A cabinet wall of 2 mm galvanised sheet, 1889 mm high and held at floor and roof, is too limp to steady the equipment braced against it. Add a stiffener to its outer face. The brace's M12 bolt comes through the wall 797 mm above the lower edge, on the stiffener's centre line, and may land up to 4 mm from its nominal place; it pushes or pulls with about 300 N during transport. Its head and 29 mm washer must be reached from outside. The opened door folds back past this spot and leaves 60 mm free outside the wall. Rain reaches it; 40 are needed a year.

The wall acts as a beam between floor and roof. With 300 N at 797 mm of 1889, the bending moment is 300 × 797 × 1092 / 1889 = 138 N m, which needs depth that flat sheet lacks.

A channel 80 mm wide and 30 mm deep, of 3 mm galvanised sheet, gives it. Its back lies on the wall, to be spot welded, and its open side faces out, so the bolt's head and washer sit between the legs and a socket reaches them. Depth is half of what the door leaves free.

At the bolt hole the section modulus is about 1360 mm³ without counting the wall, so the stress is 101 MPa. That is below yield.

The hole is 20 mm for the M12 bolt, which allows the 4 mm of scatter each way and is still covered by the 29 mm washer. The channel is 1720 mm long and runs over most of the wall's height. Two folds and one hole make it.

The model, in OpenSCAD:

```openscad
// Brace channel. Its back lies on the wall at y = 0; z = 0 is its middle, 929 above the wall's lower edge.

$fn = 96;

DECK_T = 3;
PLINTH_H = 125;
FLOOR_Z = PLINTH_H + DECK_T;
ROW_PITCH = 164;
ROWS = [for (i = [0:11]) 125 + ROW_PITCH * i];
STIFFENER_L = 1720;
BRACE_CHANNEL_W = 80;  // outside the left wall, behind the brace
BRACE_CHANNEL_H = 30;
BRACE_HOLE = 20;
RAIL_H = 20;
RAIL_Z = FLOOR_Z + RAIL_H;
FOOT_T = 6;
CAP_T = 6;
SPACER_FOOT_T = 14;
POST_L = 252;
POST_H = FOOT_T + POST_L + CAP_T;
POST_Z = RAIL_Z + POST_H;
SPACER_L = 65;
SPACER_H = SPACER_FOOT_T + SPACER_L + CAP_T;
TIER_H = 120;
TIER_Z = [for (i = [0:2]) POST_Z + (TIER_H + SPACER_H) * i];
BRACE_RISE = 73;
BRACE_Z = TIER_Z[2] + BRACE_RISE;
HINGE_Z = [for (i = [0, 5, 10]) ROWS[i] + ROW_PITCH / 2];
LOCK_Z = HINGE_Z[1];
eps = 0.01;

// A rectangle w wide and h high, standing on y = 0, with its lower corners rounded.
module trough(w, h, r) {
    hull() {
        for (side = [-1, 1])
            translate([side * (w / 2 - r), r]) circle(r);
        translate([-w / 2, r]) square([w, h - r]);
    }
}

// The section of a channel of sheet t thick; bends have an inside radius of t.
module folded(w, h, t) {
    difference() {
        trough(w, h, 2 * t);
        translate([0, t]) trough(w - 2 * t, h - t + eps, t);
    }
}

// Holes along y, reaching to both sides of each spot.
module holes(d, spots, reach = 8) {
    for (spot = spots)
        translate(spot) rotate([90, 0, 0]) cylinder(d = d, h = 2 * reach, center = true);
}

difference() {
    linear_extrude(STIFFENER_L, center = true)
        folded(BRACE_CHANNEL_W, BRACE_CHANNEL_H, DECK_T);
    holes(BRACE_HOLE, [[0, 0, BRACE_Z - LOCK_Z]]);
}
```
